- Two flat cutter blades shear past each other, and this part is the axis that joins them.
- Datum: front face of the fixed blade's seat; sizes in mm, going backwards.
- Fixed blade: 0 to 6.3, bore 10.00 with a 0.6 chamfer at the front. The part must not turn or shift in it.
- Moving blade: its hub is 6.00 thick with a 10.00 bore, and it turns freely through more than 150°.
- Axial play between the blades: 0.05. It must come back by itself after the blades have been taken apart.
- Load: up to 12.3 kN across the axis, where the blades meet.
- Greased, used outdoors.
- One per tool, 8,000 a year.

The play has to come from lengths and not from how hard someone tightens, so this is a shoulder bolt. Its shank is 6.3 + 6.00 + 0.05 = 12.35 mm long, and a washer pulls up tight on the shoulder behind the hub.

The front of the shank is 10.03 mm, a press fit in the fixed blade. It ends 0.8 mm inside that blade's rear face. From there the journal is 9.96 mm, so the hub turns with 0.04 mm of play. At 12.3 kN the journal sees 12,300 / 78 = 160 MPa in shear.

The material is 42CrMo4, cold headed, with the M8 thread rolled and the shank hardened and ground. The domed head is 16 mm wide and 4 mm high. The 0.5 mm radius under it sits inside the bore's chamfer. A 4 mm hexagon socket in the threaded end holds the bolt while the nut is tightened.

The part in CadQuery (millimetres):

```python
"""Pivot bolt."""

import math
import cadquery as cq

HOOK_T = 6
HUB_T = 6
SHEAR_PLAY = 0.05
PIVOT_D = 10
PAD_H = 0.3
PRESS = 0.03
UNDER_HEAD = 0.5
BOLT_HEAD_D, BOLT_HEAD_H = 16, 4
BOLT_THREAD_D = 8
BOLT_THREAD_L = 7
BOLT_KEY, BOLT_KEY_DEPTH = 4, 3  # a hexagon socket in its end holds it against the nut
BOLT_SHANK = PAD_H + HOOK_T + SHEAR_PLAY + HUB_T  # the washer is tight on its shoulder, which sets the blades' play
BOLT_SEAT_D, BOLT_JOURNAL_D = PIVOT_D + PRESS, PIVOT_D - 0.04
BOLT_END, BOLT_SEAT_END = -BOLT_SHANK - BOLT_THREAD_L, 0.5 - HOOK_T
BOLT_HEAD = [(0, BOLT_HEAD_H, 0), (3.5, BOLT_HEAD_H, 15), (BOLT_HEAD_D / 2, BOLT_HEAD_H - 1.3, 1.5), (BOLT_HEAD_D / 2, 0, 0.4)]
BOLT_STEPS = [(BOLT_SEAT_D / 2, BOLT_SEAT_END, 0), (BOLT_JOURNAL_D / 2, BOLT_SEAT_END, 0), (BOLT_JOURNAL_D / 2, -BOLT_SHANK, 0.15), (BOLT_THREAD_D / 2, -BOLT_SHANK, 0)]


def rounded(corners):
    """Straight lines through the corners, each rounded to its radius."""
    sketch = cq.Sketch().polygon([c[:2] for c in [*corners, corners[0]]])
    for x, y, radius in corners:
        if radius:
            sketch = sketch.reset().vertices(cq.NearestToPointSelector((x, y, 0))).fillet(radius)
    return sketch.reset()


def turned(corners):
    """A solid of revolution about z from corners (r, z, radius)."""
    return cq.Workplane("XZ").placeSketch(rounded(corners)).revolve(360, (0, 0, 0), (0, 1, 0))


thread = BOLT_THREAD_D / 2
bolt = turned([*BOLT_HEAD, (BOLT_SEAT_D / 2, 0, UNDER_HEAD), *BOLT_STEPS, (thread, BOLT_END + 0.8, 0), (thread - 0.8, BOLT_END, 0), (0, BOLT_END, 0)])
key = (
    cq.Workplane("XY", origin=(0, 0, BOLT_END))
    .polygon(6, BOLT_KEY / math.cos(math.radians(30)))
    .extrude(BOLT_KEY_DEPTH)
)
key_tip = cq.Workplane(
    obj=cq.Solid.makeCone(
        BOLT_KEY / 2, 0, BOLT_KEY / 2 * math.tan(math.radians(31)), cq.Vector(0, 0, BOLT_END + BOLT_KEY_DEPTH)
    )
)

result = bolt.cut(key).cut(key_tip)
```
